- Supports the upper run of a toothed conveyor belt between its two pulleys, so that ground magnets ride level.
- Datum: the drive pulley's axis. Both pulleys are 74.6 in diameter. The idler's axis is 245 away, and comes in to 237.5 when the belt is changed.
- The belt is 58 wide. The tips of its teeth run 34.8 above the datum, and on the return run 34.8 below.
- Side plates stand on both sides and must be held 60 apart here. Each has holes for M6 screws at 75 and 170 from the datum, 25 above it.
- Load: magnets of 0.25 kg, each 100 long, end to end. Belt speed is 6 m/min.
- Rinse water and some ferrite grit reach the sliding face.
- 40 a year.

The load is small, about 6 N for the two and a half magnets between the pulleys. Wear and the spacing of the side plates decide the part. It is a plain block, 155 x 60 x 20, sawn from 6061-T6 flat bar, milled along one edge and drilled in a jig. Hard anodising gives the sliding face a surface that stands up to grit and water.

The top lies at 34.8, where the tips of the teeth run. The full width of 60 spaces the side plates, which leaves the 58 mm belt 1 mm on each side.

The block begins 42 from the drive axis, 7 mm clear of that pulley. It ends 48 before the idler's axis. With the idler moved in to change the belt, nearly 6 mm is still free.

Two M6 threads in each side, 15 deep, lie close to the middle of the 20 mm thickness. The screws therefore stay well below the sliding face.

The belt runs onto the block at the idler's end. M6 screws in 6.6 mm holes let the block sit up to 0.3 mm high, and each tooth would then strike a square top edge. This edge therefore has a lead-in across the full width, 5 mm long and 1 mm deep, milled before anodising. Even with the block 0.3 mm high, the lead-in begins 0.7 mm below the tips of the teeth.

CAD program (FreeCAD, mm):

```python
"""Outfeed slider bed."""

import math
import FreeCAD as App
import Part
from FreeCAD import Vector

T10_D = 74.6
T10_TOOTH = 2.5
OUTFEED_L = 245
CONVEYOR_GAP = 60
OUTFEED_BED_SCREWS = (75, 170)
BED_SCREW_Z = 25
LEAD_IN = (5, 1)  # length and fall
G18, G14, G38, G12 = 9.73, 13.16, 16.66, 20.96
PITCH = {4: 0.7, 5: 0.8, 6: 1, 8: 1.25, 10: 1.5, 12: 1.75, 16: 2, 20: 2.5, G18: 0.907, G14: 1.337, G38: 1.337, G12: 1.814}
REAR = Vector(0, 1, 0)


def holes(shape, d, face, depth, at):
    way = REAR * math.copysign(1, depth)
    for x, z in at:
        shape = shape.cut(Part.makeCylinder(d / 2, abs(depth), Vector(x, face, z), way))
    return shape


def tapped(shape, m, face, depth, at):
    """Blind threads from a face; a negative depth runs against the axis. The drill goes three pitches further."""
    shape = holes(shape, m, face, depth, at)
    return holes(shape, round(m - PITCH[m], 1), face, depth + math.copysign(3 * PITCH[m], depth), at)


length = OUTFEED_L
screws = OUTFEED_BED_SCREWS

top = T10_D / 2 - T10_TOOTH
part = Part.makeBox(length - 48 - 42, CONVEYOR_GAP, 20, Vector(42, -CONVEYOR_GAP / 2, top - 20))
# The teeth run onto the block at the idler's end, over a lead-in that is milled before anodising
end, (run, fall) = length - 48, LEAD_IN
corners = [Vector(x, -CONVEYOR_GAP / 2, z) for x, z in ((end - run, top), (end, top - fall), (end, top))]
part = part.cut(Part.Face(Part.makePolygon(corners + corners[:1])).extrude(REAR * CONVEYOR_GAP))
for side in (-1, 1):
    part = tapped(part, 6, side * CONVEYOR_GAP / 2, -side * 15, [(x, BED_SCREW_Z) for x in screws])

result = part
Part.show(result)
```
